Moving part of the shut-off valve in a 17.3 bar air and water coupling, 0 to 70 °C, 30,000 a year. The datum is the shoulder where the plug's 11 mm socket ends; distances run from it toward the hose.

- Bore: 9.4 mm across to 5.4 mm, then a 7 mm throat to 6.7 mm, then a seat opening at 55° to the axis. Beyond it, at least 10.4 mm across is free to 16 mm.
- The plug's end is a flat tube, 10.9 mm outside and 4.8 mm inside. It stops 1.5 mm before the shoulder, with the valve 3 mm open.
- A spring, 8.9 mm outside and 7.4 mm inside, stands in the 9.4 mm bore and pushes the part toward the plug, with 7 N shut and 11 N open.
- A 3.63 × 2.62 mm O-ring, carried by the part, closes on the seat and alone keeps the part in.
- Open passage: at least 14 mm². The plug may open it against full pressure.

The shape has windows and hollows that would be slow to cut, so at this volume it is moulded in acetal, which slides well in water.

The plug pushes a ring-shaped base, 1.5 mm thick and 10.75 mm across, which stops on the shoulder. Its 4.8 mm hole continues the plug's bore. Two flats keep the gate's scar off the socket's wall. The 6.8 mm stem is guided in the throat and cut by a 4.7 mm window, leaving two legs. Open, the window shows 1.7 mm beyond the throat on both sides: 2 × 4.7 × 1.7 = 16 mm².

Opening against 17.3 bar on a 43 mm² seal puts 74 N through the legs, about 10.5 MPa on their 7 mm².

The ring's groove has a 3.8 mm floor, deep enough to hold 57 % of the cord. It is skimmed after moulding, so no parting line crosses the seal. A 1.6 mm core in the nose leaves walls of about 1.1 mm, like the legs.

The model, in CadQuery:

```python
"""Poppet. With stock in its ring groove, the poppet as moulded.

x runs toward the hose from the face that the plug pushes, 4.5 mm before the brief's datum when shut.
SOCKET_X, SEAT_X and POPPET_X count from the coupling's mouth, 15 mm before the datum."""

import cadquery as cq
from math import cos, radians, sin, tan

SOCKET_D = 11  # for a 1/4 inch flow size plug with an AS568-011 ring, 11.6 across
SOCKET_X = 15
THROAT_D = 7
SEAT_X, SEAT_ANGLE = 21.7, 55  # steep, so that the ring does not wedge into the throat
BORE_D = 4.8
VALVE_TRAVEL = 3
BASE_D, BASE_T = SOCKET_D - 0.25, 1.5
BASE_AF = 10.2  # flats keep the gate's scar off the socket
STEM_D, WINDOW_W = THROAT_D - 0.2, 4.7
RING_ID, CORD, RING_SQUEEZE = 3.63, 2.62, 0.3  # AS568-105, 80 Shore
RING_GROOVE_D, RING_GROOVE_W, RIM_R = 3.8, 2.9, 0.2
LAND_L, NOSE_L, NOSE_D = 0.8, 2, 4
CORE_D, CORE_L, DRAFT = 1.6, 4, 1
ROOT_R, WINDOW_R = 0.3, 0.5
POPPET_X = SOCKET_X - VALVE_TRAVEL - BASE_T
RING_R = (RING_ID + CORD) / 2
RING_X = SEAT_X - POPPET_X + (CORD / 2 - RING_SQUEEZE - (THROAT_D / 2 - RING_R) * cos(radians(SEAT_ANGLE))) / sin(radians(SEAT_ANGLE))
POPPET_L = RING_X + RING_GROOVE_W / 2 + NOSE_L


def half_section(*points):
    """Half of a turned section, from (x, diameter) points."""
    return cq.Sketch().polygon([(x, d / 2) for x, d in points + points[:1]])


def corner(x, d):
    return cq.selectors.NearestToPointSelector((x, d / 2, 0))


stock = 0

slope = tan(radians(DRAFT))
front, back, floor = RING_X - RING_GROOVE_W / 2 + stock, RING_X + RING_GROOVE_W / 2 - stock, RING_GROOVE_D + 2 * stock
section = half_section(
    (0, BORE_D + 2 * BASE_T * slope), (0, BASE_D), (BASE_T, BASE_D), (BASE_T, STEM_D), (front, STEM_D),
    (front, floor), (back, floor), (back, STEM_D), (POPPET_L - 0.7 * NOSE_L, STEM_D), (POPPET_L, NOSE_D),
    (POPPET_L, CORE_D + 2 * CORE_L * slope), (POPPET_L - CORE_L, CORE_D), (POPPET_L - CORE_L, 0),
    (BASE_T, 0), (BASE_T, BORE_D))
for x, d in (BASE_T, STEM_D), (front, floor), (back, floor), (POPPET_L - CORE_L, CORE_D):
    section = section.vertices(corner(x, d)).fillet(ROOT_R).reset()
for x in front, back:
    section = section.vertices(corner(x, STEM_D)).fillet(RIM_R).reset()

poppet = (
    cq.Workplane("XY")
    .placeSketch(section)
    .revolve(360, (0, 0, 0), (1, 0, 0))
    .intersect(cq.Workplane("XY").box(2 * POPPET_L, BASE_AF, 2 * BASE_D))
)

# flow window between two legs
window = (
    cq.Workplane("XY", origin=(BASE_T, 0, 0))
    .box(front - stock - LAND_L - BASE_T, WINDOW_W, 2 * STEM_D, centered=(False, True, True))
    .edges("|Z and >X")
    .fillet(WINDOW_R)
)

result = poppet.cut(window)
```
